- This part is the edge wall of a flat chain case on the outside of a beach robot's track.
- Datum: the line between the two sprocket centres, 190.5 mm apart.
- The chain reaches 46.5 mm from each centre. The rear sprocket can move up to 5 mm further away as the chain wears.
- A front and a back plate close the case. Both follow the same outline: a 55 mm radius round each centre, joined by straight lines.
- The plates' inner faces are 25 mm apart. The wall joins the front plate; against the back plate it presses a foam seal down to 1 mm.
- Loads: the seal's pressure and knocks from stones.
- Sand, salt spray and chain oil. 24 a year.

The wall follows the plates' outline with two half turns and two straight runs, so a single strip can be rolled to shape. It is laser-cut from 2 mm aluminium sheet, rolled, welded to the front plate and powder-coated with it.

- **Width:** 24 mm, which is the 25 mm space less 1 mm of squeezed foam.
- **Thickness:** the inside radius is 55 - 2 = 53 mm. With the rear sprocket fully back, the chain reaches 46.5 + 5 = 51.5 mm, so 1.5 mm stays free. A 4 mm wall would touch it.
- **Seam:** the strip's ends meet with a 0.6 mm root gap in the middle of the lower straight run. There they meet flat, and the rolled ends stay unbroken.

The model, in CadQuery:

```python
"""Case band."""

import cadquery as cq

SEAM = 0.6  # root gap of the weld between the strip's ends

CHAIN_PITCH = 12.7
CHAIN_LINKS = 50
CHAIN_TEETH = 20
CHAIN_SPAN = (CHAIN_LINKS - CHAIN_TEETH) / 2 * CHAIN_PITCH
CASE_R = 55
CASE_DEEP = 25
BAND_T = 2
CASE_GASKET_T = 1
BAND_W = CASE_DEEP - CASE_GASKET_T

band = (
    cq.Workplane("XY", origin=(CHAIN_SPAN / 2, 0, 0))
    .slot2D(CHAIN_SPAN + 2 * CASE_R, 2 * CASE_R)
    .slot2D(CHAIN_SPAN + 2 * (CASE_R - BAND_T), 2 * (CASE_R - BAND_T))
    .extrude(BAND_W / 2, both=True)
)
seam = cq.Workplane("XY", origin=(CHAIN_SPAN / 2, -CASE_R, 0)).box(SEAM, 4 * BAND_T, 2 * BAND_W)

result = band.cut(seam)
```
